A robot's wrist has a greased gear chamber, closed by a cap. Something must seal the joint between housing and cap.

- Both faces are round, Ø108 outside.
- A bearing of Ø90 stands through the joint. Before the cap is tightened, the bearing is shifted by up to 0.1 to set the gears.
- Eight M3 screws pass through on a 99 circle, the first at 22.5°.
- Midway between two of the screws, a Ø22 bore for the pinion shaft's bearings opens in the housing's face. Its centre is 40.8 from the middle, so it reaches out to radius 51.8.
- The cap seats on the bearing, which leaves a gap of 0.8 between the faces.
- Grease inside; IP65 and spatter outside.
- The joint is opened for service, so the seal must be cheap to replace. 400 a year.

The bearing sets the gap, so the screws can't crush the seal, and a plain flat ring is enough. NBR stands the grease. From 1 mm sheet, the 0.8 gap squeezes it by a fifth.

The outside follows the housing at Ø108. The inside is Ø91, 0.5 clear of the bearing all round, so the loose gasket still doesn't touch it after the 0.1 shift. That makes a band 8.5 wide. Rubber keeps its volume, so the squeeze spreads the band toward 10.6, and it then does touch the bearing. That does no harm: it meets only the outer ring, which stands still.

At the pinion bore the housing backs only the outer 2.2 of the band. The fixed gap squeezes that strip by a fifth too, so it still seals, but it is the narrowest place: check the housing's face there for nicks before a new gasket goes on.

The eight holes are 3.4. They leave 2.3 of rubber toward the grease and 2.8 toward the outside, so each screw stands inside the sealed band. One stroke of a steel-rule die cuts ring and holes together.

The part in build123d (millimetres):

```python
"""Cap gasket. Shuts the gear chamber between housing and cap"""

import functools
import math
from typing import NamedTuple
from build123d import *

GASKET_T = 1
PITCH = {3: 0.5, 4: 0.7, 5: 0.8, 6: 1, 8: 1.25, 10: 1.5, 12: 1.75, 14: 2, 16: 2}  # ISO 261
CLEAR = {3: 3.4, 4: 4.5, 5: 5.5, 6: 6.6, 8: 9, 10: 11, 12: 13.5}  # ISO 273
HEAD = {3: (5.5, 2.5), 4: (7, 3), 5: (8.5, 4), 6: (10, 5), 8: (13, 6), 10: (16, 8), 12: (18, 10), 16: (24, 14)}  # ISO 4762: head, key
CLINCH = {3: (4.2, 6.3, 1.5), 4: (5.4, 7.9, 2), 5: (6.4, 8.7, 2), 6: (8.7, 11, 4)}  # shank, body, height
WAYS = {"+X": (1, 0, 0), "-X": (-1, 0, 0), "+Y": (0, 1, 0), "-Y": (0, -1, 0), "+Z": (0, 0, 1), "-Z": (0, 0, -1)}


def polar(r, angle, u=0, v=0):
    return u + r * math.cos(math.radians(angle)), v + r * math.sin(math.radians(angle))


def ring(pcd, count, start=0, u=0, v=0):
    return tuple(polar(pcd / 2, start + 360 * k / count, u, v) for k in range(count))


def spot(way, u, v, level):
    """(u, v) are the two coordinates across the axis of way, in the order x, y, z; level is the third."""
    return Vector({"X": (level, u, v), "Y": (u, level, v), "Z": (u, v, level)}[way[-1]])


def facing(way, level, u=0, v=0):
    """The place whose z axis looks along way."""
    return Plane(spot(way, u, v, level), x_dir=(0, 1, 0) if way[1] == "X" else (1, 0, 0), z_dir=WAYS[way]).location


def sense(way):
    return 1 if way[0] == "+" else -1


def arcs(corners, inset=0):
    """An anticlockwise outline as (start, end, centre, radius, sweep) for each corner, with straight lines between.
    A corner is (u, v, fillet radius), or (u, v, radius, "round") for a circle that the outline wraps."""
    wrap = [c[2] if len(c) > 3 else 0 for c in corners]
    lines = []
    for k, a in enumerate(corners):
        b, rb = corners[(k + 1) % len(corners)], wrap[(k + 1) % len(corners)]
        heading = math.atan2(b[1] - a[1], b[0] - a[0]) - math.asin((rb - wrap[k]) / math.dist(a[:2], b[:2]))
        left = (-math.sin(heading), math.cos(heading))
        lines.append((heading, left, left[0] * a[0] + left[1] * a[1] - wrap[k] + inset))
    out = []
    for k, corner in enumerate(corners):
        (h0, n0, c0), (h1, n1, c1) = lines[k - 1], lines[k]
        if wrap[k]:
            sweep, r, centre = (h1 - h0) % math.tau, wrap[k] - inset, corner[:2]
        else:
            sweep = (h1 - h0 + math.pi) % math.tau - math.pi
            r = math.copysign(corner[2], sweep) - inset if len(corner) > 2 and corner[2] else 0
            r = r if r * sweep > 0 else 0
            det = n0[0] * n1[1] - n0[1] * n1[0]
            centre = (((c0 + r) * n1[1] - (c1 + r) * n0[1]) / det, ((c1 + r) * n0[0] - (c0 + r) * n1[0]) / det)
        out.append((*[(centre[0] - r * n[0], centre[1] - r * n[1]) for n in (n0, n1)], centre, r, sweep))
    return out


def outline(corners, axis="Z", level=0, inset=0):
    bends, edges = arcs(corners, inset), []
    for k, (a, b, centre, r, sweep) in enumerate(bends):
        if r:
            mid = polar(abs(r), math.degrees(math.atan2(a[1] - centre[1], a[0] - centre[0]) + sweep / 2), *centre)
            edges.append(Edge.make_three_point_arc(*[spot(axis, *p, level) for p in (a, mid, b)]))
        edges.append(Edge.make_line(spot(axis, *b, level), spot(axis, *bends[(k + 1) % len(bends)][0], level)))
    return Wire(edges)


def slab(axis, corners, a, b, inset=0):
    """The outline, extruded along the axis from a to b."""
    return Solid.extrude(Face(outline(corners, axis, a, inset)), spot(axis, 0, 0, b - a))


def turned(profile, axis="Z", u=0, v=0):
    """A profile of (radius, level) or (radius, level, fillet) points, revolved about a line along the axis."""
    if sum(a[0] * b[1] - b[0] * a[1] for a, b in zip(profile, profile[1:] + profile[:1])) < 0:
        profile = profile[::-1]
    return Solid.revolve(Face(outline(profile, "Y")), 360, Axis.Z).moved(facing("+" + axis, 0, u, v))


def hexagon(across_flats):
    return ring(across_flats / math.cos(math.pi / 6), 6)


class Cut(NamedTuple):
    """A feature that is cut from the side way, starting at level."""
    kind: str
    note: str
    way: str
    level: float
    spots: list  # centres, or the corners of a pocket or face
    d: float
    depth: float
    more: float = 0  # a thread's pitch, a slot's travel
    lead: float = 0  # lead-in chamfer
    jig: bool = False

    def solids(self):
        floor = self.level - sense(self.way) * self.depth
        if self.kind in ("face", "flat", "pocket"):
            return [slab(self.way[1], self.spots, self.level, floor)]
        if self.kind == "slot":
            return [slab(self.way[1], [(u - self.more, v, self.d / 2, "round"), (u + self.more, v, self.d / 2, "round")], self.level, floor) for u, v in self.spots]
        r = self.d / 2
        mouth = [(0, 0), (r + self.lead, 0), (r, -self.lead)] if self.lead else [(0, 0), (r, 0)]
        if self.kind == "tap":
            core, drilled = r - self.more / 2, self.depth + 2 * self.more
            tool = turned(mouth + [(r, -self.depth), (core, -self.depth), (core, -drilled), (0, -drilled - 0.36 * core)])
        elif self.kind == "ream":
            foot = [(r, -self.depth - 1.5)] if self.jig else [(r, -self.depth - 0.8), (r - 0.1, -self.depth - 0.8), (r - 0.1, -self.depth - 1.5)]
            tool = turned(mouth + foot + [(0, -self.depth - 1.5 - 0.36 * r)])
        else:
            tool = turned(mouth + [(r, -self.depth), (0, -self.depth)])
        return [tool.moved(facing(self.way, self.level, u, v)) for u, v in self.spots]


def drill(note, way, level, spots, d, depth, jig=False):
    return Cut("drill", note, way, level, spots, d, depth, jig=jig)


def tap(note, way, level, spots, d, depth, pitch=0, jig=False):
    return Cut("tap", note, way, level, spots, d, depth, pitch or PITCH[d], jig=jig)


def counterbore(note, way, level, spots, d, depth):
    return Cut("counterbore", note, way, level, spots, d, depth)


def machine(cuts):
    """Takes the cuts from the piece that is being built."""
    for cut in cuts:
        add(cut.solids(), mode=Mode.SUBTRACT, clean=False)


class Screws(NamedTuple):
    """A pattern of screws whose heads bear at level and look along way; they pass through grip before they bite."""
    way: str
    level: float
    spots: list
    d: int
    length: int
    grip: float
    norm: str = "ISO4762"
    washer: float = 0  # its thickness, which counts in the grip

    def holes(self, jig=False):
        return drill(f"holes for M{self.d}", self.way, self.level, self.spots, CLEAR[self.d], self.grip, jig)

    def slots(self, travel=2):
        return Cut("slot", f"slots for M{self.d}", self.way, self.level, self.spots, CLEAR[self.d], self.grip, travel)

    def sunk(self, top, d=0):
        return counterbore(f"seats of M{self.d} heads", self.way, top, self.spots, d or HEAD[self.d][0] + 1.5, abs(top - self.level) + self.washer)

    def tapped(self, jig=False, depth=0):
        return tap(f"M{self.d} threads", self.way, self.level - sense(self.way) * self.grip, self.spots, self.d, depth or self.length - self.grip + 1.5 * PITCH[self.d] + 0.5, jig=jig)

    def clinched(self, t):
        """Holes for clinch nuts in the sheet behind the grip."""
        return drill(f"holes for M{self.d} clinch nuts", self.way, self.level - sense(self.way) * self.grip, self.spots, CLINCH[self.d][0], t, True)

    def at(self, frame):
        return [frame * facing(self.way, self.level, u, v) * make_screw(self.d, self.length, self.norm) for u, v in self.spots]


WRIST_R = 54
WRIST_FRONT = 90
J6_BEARING = (60, 90, 13)
CAP_SCREWS = Screws("+X", 101, ring(99, 8, 22.5), 3, 20, 101 - WRIST_FRONT)


def revolved(profile, cuts=()):
    with BuildPart() as part:
        add(turned(profile))
        machine(cuts)
    return part.part


@functools.cache
def make_screw(d, length, norm):
    r, tip = d / 2, 0.12 * d
    if norm == "ISO7380":
        top, key, head = 0.55 * d, 0.63 * d, [(0.95 * d, 0), (0.95 * d, 0.08 * d), (0.86 * d, 0.22 * d), (0.39 * d, 0.55 * d)]
    elif norm in ("ISO4026", "ISO4017"):
        top, key, head = 0, 0.5 * d, []
    else:
        top, key, head = d, HEAD[d][1], [(HEAD[d][0] / 2, 0), (HEAD[d][0] / 2, 0.9 * d), (HEAD[d][0] / 2 - 0.1 * d, d)]
    with BuildPart() as screw:
        add(turned([(0, -length), (r - tip, -length), (r, tip - length), (r, 0), *head, (0, top)]))
        if norm == "ISO4017":
            add(slab("Z", hexagon(HEAD[d][0]), 0, 0.7 * d))
        else:
            add(slab("Z", hexagon(key), top - 0.4 * d, top), mode=Mode.SUBTRACT)
    return screw.part


def make_feeder_foot():
    return revolved([(0, -22), (9, -22, 2), (12.5, 0), (3, 0), (3, 8.5), (0, 8.5)])


foot = make_feeder_foot()

with BuildPart() as seal:
    with BuildSketch():
        Circle(WRIST_R)
        Circle(J6_BEARING[1] / 2 + 0.5, mode=Mode.SUBTRACT)
        with Locations(*CAP_SCREWS.spots):
            Circle(CLEAR[CAP_SCREWS.d] / 2, mode=Mode.SUBTRACT)
    extrude(amount=GASKET_T)

result = seal.part
```
